A survey arm's shoulder is a fork. One cheek carries the drive; yours closes the other side, holds the idle pivot and lets the cables through. We build two a year.

Measure from the pitch axis, y outward, z toward the upper arm. The arm turns inside, so keep outside y = 48. The pivot is a hollow trunnion of 30.06 mm, to be gripped tightly on the axis. The fork's base has an ear 50 mm wide, its top at z = −125 and its outer face at y = 49.5, with three M6 threads at x = −16, 0 and 16, z = −132.

A 9 mm cable trunk rises inside the base, must come out to a clamp on your outer face, and goes back in through the trunnion. The clamp needs M3 threads at x = −8.5 and 28.5, z = −68. A cover needs three more at (33, 3), (−30, 23) and (0, −27).

The shoulder roll peaks at 176 N m. With the arm square to the fork, that puts 4.2 kN on the trunnion along x, over 42 mm between bearings.

Everything here lies in one plane, so the cheek is a flat plate of 7075, 8 mm thick, milled to outline. A round of 47 mm radius surrounds the pivot and tapers to the foot.

The bore is 30 mm, so the trunnion goes in 0.06 mm tight and needs no screw. A 0.5 mm chamfer on the inner side starts it straight.

At the foot the inner face is cut back 1.5 mm below z = −125. This step sits on the ear's top. Two M6 screws, their heads sunk 3.5 mm, hold the foot to the ear, and two dowels keep it from turning.

The step and three M6 screws on a 50 mm ear wouldn't hold the roll's peak. The 4.2 kN turns the cheek about the ear's top corner with 4.2 × 125 = 525 N m; the step stops only the side that is pressed down, and three screws at 15 kN each, with a friction of 0.15, hold back about 180 N m. So the foot is 64 mm wide at the ear's top, with two M6 screws at x = ±8 and two 8 mm dowels at x = ±22, all at z = −132. It ends at z = −143, which leaves 7 mm of metal under the dowels' holes. The base's designer is asked to widen the ear from 50 to 64 mm, with two M6 threads at x = ±8 in place of the three. Until that is agreed the cheek isn't made, as its screws would miss the ear's present threads. The dowels' holes are reamed through the cheek and 12 mm into the ear while the step is seated; the cheek's are then eased to 8.02 mm, and the dowels, 18 mm long, stay tight in the ear. Even alone, each dowel then bears about 13 kN, or 255 MPa in shear.

The trunk comes out through a window 44 × 41 mm with 8 mm corners, just below the clamp. It is the weak section: each leg beside it is about 11 mm wide at its narrowest and sees 2,100 × 17 / 167 mm³, or 214 MPa, in bending. With 85 MPa of pull along the leg, that rules out a softer grade. The five M3 holes are tapped right through.

The model, in build123d:

```python
"""Shoulder idle cheek."""

import math
from dataclasses import dataclass, replace
from build123d import *

X, Y, Z = Vector(1, 0, 0), Vector(0, 1, 0), Vector(0, 0, 1)
PITCH = {2: 0.4, 3: 0.5, 4: 0.7, 5: 0.8, 6: 1, 10: 1.5}  # ISO 261 coarse
CLEARANCE = {2: 2.4, 3: 3.4, 4: 4.5, 5: 5.5, 6: 6.6}  # ISO 273 medium
COUNTERBORE = {3: 6.5, 4: 7.5, 5: 9.5, 6: 11}
LEAD_IN = 0.5
SLIP = 0.02  # the hole of a hardened dowel, where it slips in
BALL_BEARINGS = {"685": (5, 11, 5), "6800": (10, 19, 5), "6802": (15, 24, 5), "6803": (17, 26, 5), "6804": (20, 32, 7), "6805": (25, 37, 7), "688": (8, 16, 5), "6806": (30, 42, 7), "6810": (50, 65, 7)}


def at(x, y, z, way=Z, x_dir=None):
    """A place whose z points along way."""
    return Location(Plane((x, y, z), x_dir=x_dir or (Y if abs(way.X) > 0.5 else X), z_dir=way))


@dataclass(frozen=True)
class Bolts:
    """Socket screws: places are under their heads, grip is what they clamp, sink is how deep the heads lie."""
    m: int
    length: float
    grip: float
    places: tuple
    sink: float = 0

    def moved(self, place):
        return replace(self, places=tuple(place * p for p in self.places))

    def __add__(self, other):
        return replace(self, places=self.places + other.places)


def along_y(m, length, grip, y, spots, sink=0):
    return Bolts(m, length, grip, tuple(at(x, y, z, Y if y > 0 else -Y) for x, z in spots), sink)


def along_z(m, length, grip, z, spots, sink=0, way=Z):
    return Bolts(m, length, grip, tuple(at(x, y, z, way) for x, y in spots), sink)


def grid(us, vs):
    return [(u, v) for u in us for v in vs]


PLATE = 8  # the cheek's thickness
SHOULDER_GAP = 48


def bore(places, *steps, lead=0, point=False):
    """Stepped holes down each place's z; steps are (diameter, depth)."""
    half, depth = [(0, 0)], 0
    for d, deep in steps:
        half += [(d / 2 + lead, 0), (d / 2, -lead)] if lead and not depth else [(d / 2, -depth)]
        half.append((d / 2, -deep))
        depth = deep
    half.append((0, -depth - point * d / 2 * math.tan(math.radians(20))))
    tool = Solid.revolve(Face(Wire.make_polygon([(r, 0, z) for r, z in half])), 360, Axis.Z)
    add([place * tool for place in places], mode=Mode.SUBTRACT)


def clearance_holes(bolts, depth=0):
    head = [(COUNTERBORE[bolts.m], bolts.sink)] if bolts.sink else []
    bore([p * Pos(0, 0, bolts.sink) for p in bolts.places], *head, (CLEARANCE[bolts.m], bolts.sink + (depth or bolts.grip)))


def blind_threads(places, m, depth):
    bore(places, (m, depth), (m - PITCH[m], depth + 2 * PITCH[m]), point=True)


def tapped_holes(bolts, through=0, spare=2):
    """A blind thread goes on for spare pitches beyond its screw."""
    mouths = [p * Pos(0, 0, -bolts.grip) for p in bolts.places]
    if through:
        bore(mouths, (bolts.m, through))
    else:
        blind_threads(mouths, bolts.m, bolts.length - bolts.grip + spare * PITCH[bolts.m])


def wrap(circles, inset=0):
    """The face inside a band drawn anticlockwise round circles (x, y, radius); a negative radius is a hollow corner."""
    rounds = [(Vector(x, y), r - inset) for x, y, r in circles]
    runs = []
    for (a, ra), (b, rb) in zip(rounds, rounds[1:] + rounds[:1]):
        out = math.atan2((b - a).Y, (b - a).X) - math.acos((ra - rb) / (b - a).length)
        runs.append(out)
    edges, rim = [], lambda c, r, t: c + Vector(math.cos(t), math.sin(t)) * r
    for k, (c, r) in enumerate(rounds):
        before, after, (c2, r2) = runs[k - 1], runs[k], rounds[(k + 1) % len(rounds)]
        if r:
            sweep = (after - before) % math.tau if r > 0 else -((before - after) % math.tau)
            edges.append(Edge.make_three_point_arc(rim(c, r, before), rim(c, r, before + sweep / 2), rim(c, r, after)))
        edges.append(Edge.make_line(rim(c, r, after), rim(c2, r2, after)))
    return Face(Wire(edges))


def outline(corners, inset=0):
    """The face inside corners (x, y, radius), given in either sense."""
    points = [Vector(x, y) for x, y, _ in corners]
    if sum(a.cross(b).Z for a, b in zip(points, points[1:] + points[:1])) < 0:
        return outline(corners[::-1], inset)
    circles = []
    for a, b, c, (*_, r) in zip(points[-1:] + points, points, points[1:] + points[:1], corners):
        back, on = (a - b).normalized(), (c - b).normalized()
        centre = b + (back + on) * (r / abs(back.cross(on).Z))
        circles.append((centre.X, centre.Y, math.copysign(r, on.cross(back).Z)))
    return wrap(circles, inset)


def oblong(u0, u1, v0, v1, r=0, inset=0):
    return outline([(u0, v0, r), (u1, v0, r), (u1, v1, r), (u0, v1, r)], inset)


def laid(way, level):
    """The plane of an outline: (y, z) across x, (x, z) across y, (x, y) across z."""
    return Plane.YZ.offset(level) if way is X else Plane.XZ.offset(-level) if way is Y else Plane.XY.offset(level)


def slab(face, way, start, end, mode=Mode.ADD, place=Location()):
    """Extrudes an outline along x, y or z, from start to end."""
    extrude(place * (laid(way, start) * face), amount=abs(end - start), dir=heading(place, way * (end - start)), mode=mode)


def pocket(face, way, start, end, place=Location()):
    slab(face, way, start, end, Mode.SUBTRACT, place)


def heading(place, way=Z):
    return ((place * Pos(way)).position - place.position).normalized()


LIGHT, HEAVY = (8.5, 7), (11, 8.5)  # body and waist of the lead sockets that a clamp holds: 4 A and 10 A
SOCKET_BAYS = {"1": [(10, LIGHT)], "2": [(-10, LIGHT), (10, LIGHT)], "2 heavy": [(-10.5, HEAVY), (10, LIGHT)], "3": [(-19.5, LIGHT), (-10, LIGHT), (10, LIGHT)]}  # by clamp, beside the trunk's


def clamp_bolts(kind):
    spots = [x + math.copysign(waist / 2 + 5, x) for x, (_, waist) in SOCKET_BAYS[kind]]
    return along_z(3, 8, 3, 3, grid((min(-10, *spots), max(spots)), [0]))


@dataclass(frozen=True)
class Junction:
    """A clamp on a link: the trunk runs through it uncut, along the place's y, beside the sockets of that link's motors and brakes."""
    link: str
    place: Location
    kind: str
    mouths: int  # the side that the sockets open to

    bays = property(lambda j: SOCKET_BAYS[j.kind])
    bolts = property(lambda j: clamp_bolts(j.kind).moved(j.place))
    sockets = property(lambda j: [j.place * at(x, 0, body / 2, Y * j.mouths) for x, (body, _) in j.bays])


CHEEK_FOOT, CHEEK_SEAT = -143, -125
REBATE = 1.5  # depth of the step that sits on the ear's top
SHOULDER_BOLTS = {side: along_y(6, 12, 3, side * (SHOULDER_GAP + REBATE + 3), grid((-8, 8), [-132]), PLATE - REBATE - 3) for side in (-1, 1)}
SHOULDER_DOWELS = 8, grid((-22, 22), [-132])  # diameter and places; tight in the ear, they keep the cheek from turning
SHOULDER_CHEEK = [(0, 0, 47), (-22.5, CHEEK_FOOT + 8, 8), (22.5, CHEEK_FOOT + 8, 8)]
SHOULDER_COVER_BOLTS = {side: along_y(3, 16, 10, side * (SHOULDER_GAP + PLATE + 10), [(33, 3), (-30, 23), (0, -27)], 14) for side in (-1, 1)}
SHOULDER_JUNCTION = Junction("shoulder fork", at(10, SHOULDER_GAP + PLATE, -68, Y), "2", 1)


def rebate(face, seat):
    pocket(oblong(-40, 40, seat - 40, seat), Y, face, face + math.copysign(REBATE, face))


def idle_cheek(edge, gap, seat, window, joint, dowels, *threads):
    """A cheek with the trunnion's bore, and a window through which the trunk comes out to its junction."""
    with BuildPart() as cheek:
        slab(wrap(edge), Y, gap, gap + PLATE)
        rebate(gap, seat)
        bore([at(0, gap, 0, -Y)], (BALL_BEARINGS["6806"][0], PLATE), lead=LEAD_IN)
        pocket(oblong(*window, 8), Y, gap, gap + PLATE)
        clearance_holes(joint)
        d, spots = dowels
        bore([at(x, gap, z, -Y) for x, z in spots], (d + SLIP, PLATE))  # reamed together with the ear, then eased
        for bolts in threads:
            tapped_holes(bolts, through=PLATE)
    return cheek.part


result = idle_cheek(SHOULDER_CHEEK, SHOULDER_GAP, CHEEK_SEAT, (-22, 22, -121, -80), SHOULDER_BOLTS[1], SHOULDER_DOWELS, SHOULDER_COVER_BOLTS[1], SHOULDER_JUNCTION.bolts)
```
